Two posts carry the bearing head of a therapy machine's side tower; this is the rear one, 120 a year. Heights count from the top of the 50 mm wide floor beam on which it stands. The head's tube, 50 mm in diameter, runs level from front to rear with its axis at 657 mm. A 2 mm service cover lies on the post's outer side. It has 6.6 mm holes 10 mm in from the post's rear face, eight of them from 32 mm upward at 72 mm pitch, and it must carry shear. A second cover is fixed for good on the inner side. At 212 mm an M8 bolt from a cross brace enters the rear face, where only that face can be reached. The patient's push loads the post with about 4 kN, up or down.

I use 30 × 50 × 4 box tube in S355, sawn to 648 mm. Its section of about 549 mm² takes 4 kN with 7 MPa, so the threads and welds set the wall, not the stress.

The 50 mm side matches both the floor beam and the head's tube. The top is coped to 50 mm diameter, so the tube lies in a saddle with weld along both sides.

Eight M6 threads go straight into the outer wall. At 1 mm pitch, 4 mm gives four turns, enough to clamp a thin cover that comes off now and then, with no loose nuts inside a closed tube. The brace's bolt needs more thread than the wall offers and can't be held from behind, so the rear face has an 11 mm hole for an M8 blind rivet nut.

The model, in CadQuery:

```python
"""Rear post. z counts from the floor: the top of the floor beam, where the post stands, is at z = 58.
x and y count from the middle of the post, +x toward the rear and +y toward the outer side."""

import cadquery as cq

RIM_TUBE = dict(type="tube", d=50, wall=3)
BASE_Z = 33
RIM_R = RIM_TUBE["d"] / 2
BASE_TOP = BASE_Z + RIM_R
AXIS_Z = 715
TOWER_HALF = 175
TOWER_POST = (30, 50)
TOWER_WALL = 4
TOWER_INNER = TOWER_HALF - TOWER_POST[0]
POST_SCREW_X = 165
POST_SCREWS_Z = range(90, 600, 72)
BRACE_Z = 270

POST_SECTION = dict(type="box", w=TOWER_POST[0], h=TOWER_POST[1], wall=TOWER_WALL, r=6)
TOWER_POST_X = (TOWER_HALF + TOWER_INNER) / 2


def bar(w, h, r):
    length = AXIS_Z - 9 - BASE_TOP
    return cq.Workplane("XY", origin=(0, 0, BASE_TOP)).rect(w, h).extrude(length).edges("|Z").fillet(r)


w, h, wall, r = (POST_SECTION[key] for key in ("w", "h", "wall", "r"))
post = bar(w, h, r).cut(bar(w - 2 * wall, h - 2 * wall, r - wall))

# The saddle by which a tube's end sits on a round one.
cope = cq.Workplane("YZ", origin=(0, 0, AXIS_Z)).circle(RIM_R).extrude(200, both=True)

post_threads = (
    cq.Workplane("XZ", origin=(0, TOWER_POST[1] / 2, 0))
    .pushPoints([(POST_SCREW_X - TOWER_POST_X, z) for z in POST_SCREWS_Z])
    .circle(6 / 2)
    .extrude(TOWER_WALL + 1)
)

# rivet nut M8
brace_hole = (
    cq.Workplane("YZ", origin=(TOWER_POST[0] / 2, 0, BRACE_Z))
    .circle(11 / 2)
    .extrude(-(TOWER_WALL + 1))
)

result = post.cut(cope).cut(post_threads).cut(brace_hole)
```
